The head of a laboratory burette stands on a plastic sleeve, and this part clamps the sleeve to the valve block, yet lets users take the two apart by hand for cleaning. From the block's top face, the block has a 52 x 2 mm outside thread over the 11 mm below, and the sleeve's flange, 43 mm across and 4 mm thick, rests on top, with a 36 mm tube rising from it over which the part is slipped. It may not reach lower than 16 mm below the face, where the spout's pointer turns, nor cover a vapour hole that starts 9.5 mm above it. Forcing the drive with the piston on its floor lifts the sleeve with 450 N; splashes of acid, alkali and bleach are likely, and 2,000 are made yearly.

This is a clamp that must open by hand after months of splashes. Polypropylene stands up to acids and alkalis and moulds well; the thread is formed by a core that unscrews.

An inner shoulder presses on the flange from 36.8 mm outward. That gives about 375 mm² of contact, so the 450 N lift makes only 1.2 MPa. The thread is 8.5 mm long, a little over four turns, and a plain, slightly wider mouth below it guides the nut onto the block.

The outside is 60 mm across for a good grip, with 64 shallow ribs. They run along the axis, so the part leaves the mould without slides. Above the thread the outside slopes inward beside the inner slope, which keeps the wall there near 3 mm instead of leaving a thick corner that would sink.

It extends from 13 mm below the block's top to 7.5 mm above it, clear of both the pointer and the vapour hole.

The part in build123d (millimetres):

```python
"""Ring nut."""

from math import cos, pi, sin
from build123d import *

RIB_DEPTH = 0.7
BLOCK_R = 26
BLOCK_THREAD = 11
SLEEVE_R = 18
SLEEVE_FLANGE_R = 21.5
SLEEVE_FLANGE_T = 4
RING_R, RING_BOTTOM, RING_TOP, RING_TOP_R, RING_RIBS = 30, -13, 7.5, 22.5, 64


def section(points):
    """A half section through z from (r, z) points; a third number rounds that corner."""
    with BuildSketch() as sketch:
        Polygon(*[p[:2] for p in points], align=None)
        for r, z, radius in [p for p in points if len(p) == 3]:
            fillet(sketch.vertices().sort_by_distance((r, z, 0))[0], radius)
    return Plane.XZ * sketch.face()


def rod(points):
    """The half section of a solid piece with this outside."""
    return section([(0, points[0][1]), *points, (0, points[-1][1])])


def ribs(radius, count):
    """The outline of a ribbed grip."""
    turns = [(radius - depth, 2 * pi * (i + part) / count) for i in range(count) for part, depth in ((-0.2, 0), (0.2, 0), (0.5, RIB_DEPTH))]
    return [(r * cos(a), r * sin(a)) for r, a in turns]


with BuildPart() as nut:
    for z, radius in ((RING_BOTTOM, RING_R + 0.1), (RING_TOP, RING_R - 0.3)):
        with BuildSketch(Plane.XY.offset(z)):
            Polygon(*ribs(radius, RING_RIBS), align=None)
    loft()
    revolve(rod([(RING_R + 1, RING_BOTTOM), (RING_R + 1, -1), (RING_TOP_R, RING_TOP, 1.5), (SLEEVE_R, RING_TOP)]), Axis.Z, mode=Mode.INTERSECT)
    revolve(rod([(BLOCK_R + 0.6, RING_BOTTOM), (BLOCK_R + 0.3, 1.7 - BLOCK_THREAD), (BLOCK_R, 2 - BLOCK_THREAD), (BLOCK_R, -0.5), (SLEEVE_FLANGE_R + 0.3, SLEEVE_FLANGE_T), (SLEEVE_R + 0.4, SLEEVE_FLANGE_T), (SLEEVE_R + 0.3, RING_TOP)]),
            Axis.Z, mode=Mode.SUBTRACT)

result = nut.part
```
